- Axle of pruning shears: one jaw turns on it, the other carries it. It also sets how tightly the jaws' faces touch.
- Heights from the sliding face, z = 0.
- Turning jaw: z = 0 to 3.4, bore 8.2 mm. Side load 1,500 N.
- Wave washer on top of it: 15 mm outside, 8.4 mm bore, 0.25 mm thick, 70 N when flat. It works in a gap of 0.27 mm.
- Carrying jaw: z = -3 to 0, tapped M8 × 0.75, countersunk 8.8 mm × 90° at the sliding face.
- Behind that, a lock nut M8 × 0.75, 4 mm thick.
- A thumb lever comes within 13 mm of the axis in front.
- The owner sets and removes it with a household screwdriver.
- Greased; damp surroundings. One per pair, 200,000 pairs a year.

Setting must be free in both directions, so no shoulder may seat on the carrying jaw. The journal is 3.4 mm long below the head and ends 0.27 mm above that jaw.

Its diameter is 8.13 mm, which leaves 0.07 mm of play, or about 0.05 mm once plated, and lets the 8 mm thread pass through the bore. The turning jaw bears on 3.1 mm of it: 1,500 / (8.13 × 3.1) = 60 MPa. A neck of 7.5 mm separates journal and thread.

The shank is 12 mm long, so it fills the nut and stands out by 1.3 mm. The domed head is 17.5 mm across, covers the whole washer, and clears the thumb lever. It has both a cross recess and a 2.2 mm slot, so either kind of screwdriver fits.

It is cold headed from 23MnB4 bolt steel with a rolled thread, toughened, ground on the journal and nickel plated.

CAD program (FreeCAD, mm):

```python
"""Pivot screw. Here z = 0 is the underside of the head, 3.67 mm above the sliding face."""

import math

import FreeCAD as App
import Part
from FreeCAD import Vector

JOURNAL_D = 8.13
JOURNAL_L = 3.4
CHAMFER = 0.5
HEAD_D, HEAD_H, HEAD_RIM = 17.5, 4, 1.1
SLOT_W = 2.2
SLOT_DEPTH = 2.2
CROSS_D, CROSS_W, CROSS_CORE, CROSS_DEPTH = 7, 1.3, 4.4, 3.1  # straight-walled size 3 recess
THREAD_D = 8
PITCH = 0.75
SCREW_L = 12
THREAD_END, NECK_D = -JOURNAL_L - PITCH, THREAD_D - 0.65 * PITCH


def dome(d, rim, height):
    """A round head on z = 0."""
    radius = ((d / 2) ** 2 + (height - rim) ** 2) / (2 * (height - rim))
    half = math.asin(d / 2 / radius) / 2
    middle = Vector(radius * math.sin(half), 0, height - radius + radius * math.cos(half))
    top, edge = Vector(0, 0, height), Vector(d / 2, 0, rim)
    sides = Part.makePolygon([top, Vector(0, 0, 0), Vector(d / 2, 0, 0), edge])
    arc = Part.Arc(edge, middle, top).toShape()
    profile = Part.Face(Part.Wire(sides.Edges + [arc]))
    solid = profile.revolve(Vector(0, 0, 0), Vector(0, 0, 1), 360)
    rims = [
        e
        for f in solid.Faces
        if isinstance(f.Surface, Part.Cylinder)
        for e in f.Edges
        if isinstance(e.Curve, Part.Circle)
    ]
    return solid.makeFillet(0.3, rims)


def cross():
    """The outline of the screw's recess."""
    r, w, c = CROSS_D / 2, CROSS_W / 2, (CROSS_CORE - CROSS_W) / 2
    return [
        (x * cos - y * sin, x * sin + y * cos)
        for cos, sin in ((1, 0), (0, 1), (-1, 0), (0, -1))
        for x, y in ((r, -w), (r, w), (c, w), (w, c))
    ]


head = dome(HEAD_D, HEAD_RIM, HEAD_H)
outline = [
    Vector(x, 0, z)
    for x, z in (
        (0, 0),
        (JOURNAL_D / 2, 0),
        (JOURNAL_D / 2, -JOURNAL_L),
        (NECK_D / 2, -JOURNAL_L - CHAMFER / 2),
        (NECK_D / 2, THREAD_END),
        (THREAD_D / 2, THREAD_END),
        (THREAD_D / 2, CHAMFER - SCREW_L),
        (THREAD_D / 2 - CHAMFER, -SCREW_L),
        (0, -SCREW_L),
    )
]
shank = Part.Face(Part.makePolygon(outline + outline[:1])).revolve(
    Vector(0, 0, 0), Vector(0, 0, 1), 360
)
corners = [Vector(x, y, HEAD_H - CROSS_DEPTH) for x, y in cross()]
recess = Part.Face(Part.makePolygon(corners + corners[:1])).extrude(Vector(0, 0, 2 * CROSS_DEPTH))
slot = Part.makeBox(
    HEAD_D, SLOT_W, 2 * SLOT_DEPTH, Vector(-HEAD_D / 2, -SLOT_W / 2, HEAD_H - SLOT_DEPTH)
)

result = head.fuse(shank).cut(recess).cut(slot)
Part.show(result)
```
